- Fixed axle for two plastic gears in a miniature servo.
- Datum: top of the moulded boss that holds its lower end, z up. The blind seat goes down to z = -1.9.
- The gears, 1.8 and 4.0 mm long, spin between z = 0.05 and 5.9, at 1,530 and 310 rpm. Their thinnest root circle is Ø2.17, and they need at least 0.6 mm of plastic round the bore.
- A cover goes on last and catches the tip in a blind socket from z = 6.0 to 7.2.
- Bores, seat and socket will be made to suit the axle.
- Worst load: 22 N sideways at z = 4.65.
- Damp air, a trace of grease. 500,000 a year.

Bending sets the diameter. Taken as a beam held at z = 0 and 6.0, the pin sees 22 x 4.65 x 1.35 / 6 = 23 N mm. At Ø0.8 that is about 460 MPa; at Ø0.6 it would be about 1,090 MPa. Going thicker is barely possible, since the gear's root leaves room for a bore of Ø0.97 at most. Ø0.8 keeps 0.67 mm of plastic round a running bore.

Stainless 420 suits damp air and can be hardened well above that stress. It must be hardened: annealed, it yields at about 345 MPa and would bend. The pin is cut from wire, hardened and ground, which gives the gears a smooth, true axle.

It is 9.0 mm long. Seat and socket are 9.1 mm apart, floor to floor, so the pin is captive but the cover never presses on it. Both ends have the same 0.2 mm chamfer, so it starts easily in seat and socket and can go in either way up.

The model, in FreeCAD:

```python
"""Pin A. Origin: middle of the lower end, which stands at z = -1.9 from the brief's datum; z up."""

import FreeCAD as App
import Part
from FreeCAD import Vector

SHAFT_LEAD_IN = 0.2
PIN_D = 0.8
PIN_A_L = 9.0
length = PIN_A_L

pin = Part.makeCylinder(PIN_D / 2, length)
pin = pin.makeChamfer(SHAFT_LEAD_IN, [e for e in pin.Edges if isinstance(e.Curve, Part.Circle)])

result = pin
Part.show(result)
```
